This node joins four rods at the foot of a small drone's cage, and the cage stands on it. Datum: the point where the rods' axes meet, with X outward and Z up.

- All rods are 2 mm in diameter and end 4 mm from the datum.
- A spoke runs inward along −X.
- Two level ring rods, 91 mm long, leave at 67.5° to either side of the spoke.
- A slanting rod rises outward, 52° above the floor.
- The ring rods go in after this node and the next ones, 99.5 mm away, are fixed on their spokes. The next nodes have blind sockets, whose mouths lie 14 mm from their own centres.
- The floor is 4.5 mm below the datum.
- The craft may land with its whole 15 N on this node.
- It works in damp and soot.
- 300 are needed a year.

Four rods meet at odd angles, which suits nylon powder printing: it needs no tool and no draft. Each rod gets a sleeve 14 mm long and 5.6 mm across, with a 2.3 mm bore that leaves room for adhesive.

The ring rods decide the bores. If this node were blind too, a 91 mm rod would have to enter a gap of 99.5 − 2 × 14 = 71.5 mm. So both ring bores run right through the node. A rod is fed in from behind, pushed home in the far socket and bonded. The spoke and the slanting rod have blind seats.

A 9 mm ball forms the middle and touches the floor. Four 3 mm webs tie the ring sleeves to the spoke and the slanting rod. Landing puts 15 ÷ sin 52° = 19 N into the slanting rod. Its 10 mm bond has 63 mm² of area, so the shear is 0.3 MPa.

The part in CadQuery (millimetres):

```python
"""Base node."""

import math
import cadquery as cq

ORIGIN = cq.Vector(0, 0, 0)
LEAD_IN = 0.4
BOND = 0.3  # play across a bonded seat in a sintered piece
BASE_R, BASE_Z = 130, 4.5
RING_R = 192
LOWER_Z = 84
ROD_D = 2
ROD_STOP = 4  # rods end this far from a node's centre
SOCKET_L, SLEEVE_WALL, KNUCKLE_D, WEB_T = 14, 1.8, 9, 3


def way(start, end):
    return (end - start).normalized()


def turned(profile, at, toward):
    """A profile of (radius, height) points, revolved about a line."""
    frame = cq.Plane(origin=at, normal=toward)
    body = cq.Workplane("XZ").polyline(profile).close().revolve(360, (0, 0, 0), (0, 1, 0))
    return cq.Workplane(obj=body.val().moved(frame.location))


def seat(mouth, inward, d, depth, lead=LEAD_IN):
    """A blind bore with a lead-in."""
    return turned([(0, -0.01), (d / 2 + lead, -0.01), (d / 2, lead), (d / 2, depth), (0, depth)], mouth, inward)


def polar(radius, bearing, z):
    return cq.Vector(radius * math.sin(math.radians(bearing)), radius * math.cos(math.radians(bearing)), z)


def base(bearing):
    return polar(BASE_R, bearing, BASE_Z)


def lower(bearing):
    return polar(RING_R, bearing, LOWER_Z)


BASE_HUB = cq.Vector(0, 0, BASE_Z)


def sleeve(at, toward, d=ROD_D, length=SOCKET_L):
    r = d / 2 + SLEEVE_WALL
    return turned([(0, 2), (r, 2), (r, length - 0.6), (r - 0.6, length), (0, length)], at, toward)


def knuckle(at, ways, d=KNUCKLE_D):
    body = cq.Workplane("XY", origin=at).sphere(d / 2)
    for toward in ways:
        body = body.union(sleeve(at, toward))
    return body


def web(at, first, second):
    """A gusset between two sleeves."""
    reach, angle = SOCKET_L - 1, first.getAngle(second)
    return (
        cq.Workplane(cq.Plane(origin=at, xDir=first, normal=first.cross(second)))
        .polyline([(0, 0), (reach, 0), (reach * math.cos(angle), reach * math.sin(angle))])
        .close()
        .extrude(WEB_T / 2, both=True)
    )


def sockets(body, at, ways, d=ROD_D, length=SOCKET_L, fed=False):
    """Rod seats; one that is fed runs on through the back of the node."""
    for toward in ways:
        depth = length + (SOCKET_L if fed else 0.5 - ROD_STOP)
        body = body.cut(seat(at + toward * length, -toward, d + BOND, depth))
    if fed:
        body = body.cut(cq.Workplane("XY", origin=at).sphere(ROD_D))
    return body


point = base
hub_point = BASE_HUB
ring_point = lower
fed_ring = True
fed_slant = False

ring = [way(point(90), point(b)) for b in (45, 135)]
spoke, slant = way(point(90), hub_point), way(point(90), ring_point(90))

part = knuckle(ORIGIN, [*ring, spoke, slant])
for toward in ring:
    part = part.union(web(ORIGIN, toward, spoke))
    part = part.union(web(ORIGIN, toward, slant))
part = sockets(part, ORIGIN, [spoke])
part = sockets(part, ORIGIN, [slant], fed=fed_slant)
part = sockets(part, ORIGIN, ring, fed=fed_ring)

result = part
```
